Inside a robot mop's gearbox, a gear turns an upright shaft that also slides with the wheel suspension: 2 mm up and 4 mm down from its running height. The gear travels with it. Heights are from the shaft's shoulder at running height.

- Shaft: 4 mm below the shoulder; above it 2.5 mm, with a knurl 0.15 mm over size from +0.6 to +4.6.
- Driving pinion: nylon, 13 teeth, module 0.8, 20°, shift +0.3, axis 26 mm away, fixed in height with teeth from -6 to +4.2.
- Above the pinion, on its axis, a wheel 42.7 mm across starts at +4.2.
- Fixed housing: a dome round the shaft, 14.8 mm across at its top, at -4, where its bore opens to 4.65 mm; the floor round it at -9; a bearing above at +7.4.
- The gear is also the lower travel stop, on the dome: 4 N when the robot is lifted.
- Reduction 4:1, 300 rpm, 90 mN m at stall.
- Made 100,000 times a year.

The gear has to sink 4 mm while a dome stands in its way. I make it a shallow cup: the rim hangs down round the dome and the web passes above it. The teeth, 4 mm wide, lie from -2.3 to +1.7. They stay on the pinion over the whole travel, but for 0.3 mm of their width at the very bottom, and 0.5 mm under the wheel above when fully up.

For 4:1 it has 52 teeth, with a shift of -0.3 to suit the pinion and the 26 mm centres. Acetal runs well on nylon and keeps its size; moulding gives cup and teeth at once.

The web is 1.4 mm thick. At its centre the hub's foot stands 0.3 mm lower, so only this small face meets the dome as the stop.

The hub is 6 mm across, slim enough to pass the neighbouring wheel's rim, and 5 mm long. Its 2.46 mm bore is pressed over the knurl up to the shoulder, and the knurl carries the stall torque.

CAD program (build123d, mm):

```python
"""Shaft gear. A shallow cup that passes over the case's dome; z = 0 is the underside of its teeth, 2.3 below the shaft's shoulder.
DOME_TOP, SHAFT_GEAR_HUB and LOW_MESH_Z are heights above the floor under the robot, where the shoulder runs at 48."""

import math
from build123d import *

ROOT_R = 0.5  # inside corners
DRAFT = 1
TIP_D = 2.5  # the shaft's end, on which the hub is pressed up to the shoulder
PRESS = 0.04  # interference of a hub or pin
DROP = 4
DOME_TOP = 44
MODULE = 0.8
WHEEL_TEETH = 52
SHIFT = 0.3
TOOTH_ROOT_R = 0.2
THINNING = 0.08  # off each tooth, for backlash
PRESSURE_ANGLE = 20
FACE = 4
GEAR_HUB_D = 6.4
SHAFT_GEAR_HUB = (DOME_TOP + DROP, 53)  # the hub's foot, on the shaft's shoulder, and its top
SHAFT_GEAR_WEB = 1.4
LOW_MESH_Z = 45.7
UP = [0, 0, 1]


def lean(height, angle=DRAFT):
    """What a drafted wall leans over that height."""
    return abs(height) * math.tan(math.radians(angle))


def section(corners):
    """A face in the XZ plane from (x, z) or (x, z, radius) corners."""
    with BuildSketch(Plane.XZ) as face:
        with BuildLine():
            Polyline(*[c[:2] for c in corners], close=True)
        make_face()
        for c in corners:
            if len(c) > 2:
                fillet(face.vertices().sort_by_distance((c[0], c[1], 0))[0], c[2])
    return face.sketch


def turned(corners):
    """A section revolved about z."""
    with BuildPart() as body:
        revolve(section(corners), Axis.Z)
    return body.part


def post(d, height, angle=DRAFT):
    """A drafted boss or core pin of diameter d at z = 0; it hangs down if the height is negative."""
    return turned([(0, 0), (d / 2, 0), (d / 2 - lean(height, angle), height), (0, height)])


def rooted(feature):
    """A boss or rib that stands or hangs on a wall at z = 0, with a fillet round its root."""
    foot = feature.faces().sort_by_distance((0, 0, 0))[0]
    with BuildPart() as whole:
        add(feature)
        extrude(Face(foot.outer_wire().offset_2d(ROOT_R + 0.1, Kind.INTERSECTION)), 0.3, dir=foot.normal_at())
        fillet([edge for edge in whole.edges().filter_by_position(Axis.Z, -0.01, 0.01) if foot.is_inside(edge @ 0.5)], ROOT_R)
    return whole.part


def flank(module, teeth, shift, thinning=THINNING):
    """One involute flank of a tooth on +x, from the root circle to the tip, as (radius, angle in radians)."""
    alpha, pitch_r = math.radians(PRESSURE_ANGLE), module * teeth / 2
    base, root, tip = pitch_r * math.cos(alpha), pitch_r - (1.25 - shift) * module, pitch_r + (1 + shift) * module
    at_base = (math.pi / 2 + 2 * shift * math.tan(alpha) - thinning / module) / teeth + math.tan(alpha) - alpha
    start = max(base, root + 0.1)
    radii = [start + (tip - start) * share for share in (0, 0.1, 0.35, 0.65, 1)]
    points = [(r, at_base - math.tan(math.acos(base / r)) + math.acos(base / r)) for r in radii]
    return [(root, points[0][1]), *points] if start == base else [(root, points[0][1]), *points[1:]]


def polar(r, angle):
    return r * math.cos(angle), r * math.sin(angle)


def spur(teeth, shift, z, inset=0, module=MODULE):
    """The outline of a spur gear at height z, with a tooth on +x; inset comes off every face, for draft."""
    side, step = flank(module, teeth, shift), 2 * math.pi / teeth
    root, *working, tip = side
    turn = inset / working[0][0]
    side = [(root[0] - inset, root[1] - turn), *((r, a - turn) for r, a in working), (tip[0] - inset, tip[1] - turn / 2)]
    radial = len(side) > 5
    with BuildLine() as tooth:
        up, down = ([polar(r, way * a) for r, a in side] for way in (-1, 1))
        for points in (up, down):
            if radial:
                Line(*points[:2])
            Spline(*points[radial:])
        Line(up[-1], down[-1])
        Line(down[0], polar(side[0][0], step - side[0][1]))
    rim = Wire([edge.rotate(Axis.Z, 360 * k / teeth) for k in range(teeth) for edge in tooth.edges()])
    with BuildSketch(Plane.XY.offset(z)) as outline:
        add(Face(rim))
        fillet([v for v in outline.vertices() if math.hypot(v.X, v.Y) < side[0][0] + 0.01], TOOTH_ROOT_R)
    return outline.sketch


def shaft_hole(d, low, high):
    """A bore with a lead-in at both ends."""
    r = d / 2
    return turned([(0, low), (r + 0.25, low), (r, low + 0.3), (r, high - 0.3), (r + 0.25, high), (0, high)])


foot, top = (z - LOW_MESH_Z for z in SHAFT_GEAR_HUB)
rim, web, hub = MODULE * WHEEL_TEETH / 2 - 3, FACE - SHAFT_GEAR_WEB, GEAR_HUB_D / 2
with BuildPart() as gear:
    extrude(spur(WHEEL_TEETH, -SHIFT, 0), FACE, dir=UP)
    revolve(section([(0, 0), (rim, 0), (rim - 0.4, web, ROOT_R), (hub + 0.3, web), (hub, foot), (0, foot)]), Axis.Z, mode=Mode.SUBTRACT)
    with Locations((0, 0, FACE)):
        add(rooted(post(GEAR_HUB_D - 0.4, top - FACE)))
    add(shaft_hole(TIP_D - PRESS, foot, top), mode=Mode.SUBTRACT)

result = gear.part
```
